- Turns inside a two-pole, 60 Hz stator and carries its field; the current flows in an aluminium cage cast into this core.
- Stator: bore 67 mm, 90 mm long, 18 slots. Air gap 0.25 to 0.35 mm all round, with 0.56 T in it.
- Shaft: ground seat 24.04 mm, steel; 13 N m at stall.
- Cage: its bars need about 1,050 mm² of section in all. The metal is poured in from one end, and must not run out at the sides.
- The motor must start smoothly from any position.
- Yearly need: 20,000.

The core is a 90 mm stack of stamped 0.5 mm sheets, interlocked, to match the stator's length.

Sixteen slots, not eighteen: an equal number would line up with the stator's teeth, and the rotor could stick at the start. The slots are also twisted by 20 degrees from end to end, one stator slot, which smooths the pull.

Each slot is pear-shaped, 66 mm² in section, so sixteen give the 1,050 mm² asked for. The taper toward the axis leaves teeth of an even 4.6 mm. They carry 0.56 x 13.0 / (4.6 x 0.95) = 1.67 T.

The slots are closed. A bridge of 0.9 mm at the outside holds the molten metal in, and is still wide enough to stamp.

Casting heat moves the stack a little, so bore and outside are ground afterwards in one holding, to 24.00 and 66.4 mm. That leaves 0.3 mm of air gap, and 0.04 mm of shrink fit on the shaft.

The part in CadQuery (millimetres):

```python
"""Rotor core."""

import cadquery as cq

CORE_L = 90
STATOR_BORE_R = 33.5
AIR_GAP = 0.3
SLOTS = 18
BARS, SKEW, ROTOR_R = 16, 360 / SLOTS, STATOR_BORE_R - AIR_GAP
ROTOR_BORE = 24


def rotor_bars():
    """Pear-shaped bars in closed slots, skewed by one stator slot"""
    bar = (
        cq.Workplane("XY", origin=(0, 0, -CORE_L / 2))
        .moveTo(28.8, -3.35)
        .threePointArc((ROTOR_R - 0.9, 0), (28.8, 3.35))
        .lineTo(19.8, 1.6)
        .threePointArc((18.5, 0), (19.8, -1.6))
        .close()
        .twistExtrude(CORE_L, SKEW)
    )
    return [bar.rotate((0, 0, 0), (0, 0, 1), k * 360 / BARS) for k in range(BARS)]


stock = 0

core = (
    cq.Workplane("XY", origin=(0, 0, -CORE_L / 2))
    .circle(ROTOR_R + stock)
    .circle(ROTOR_BORE / 2 - stock)
    .extrude(CORE_L)
)
for bar in rotor_bars():
    core = core.cut(bar)

result = core
```
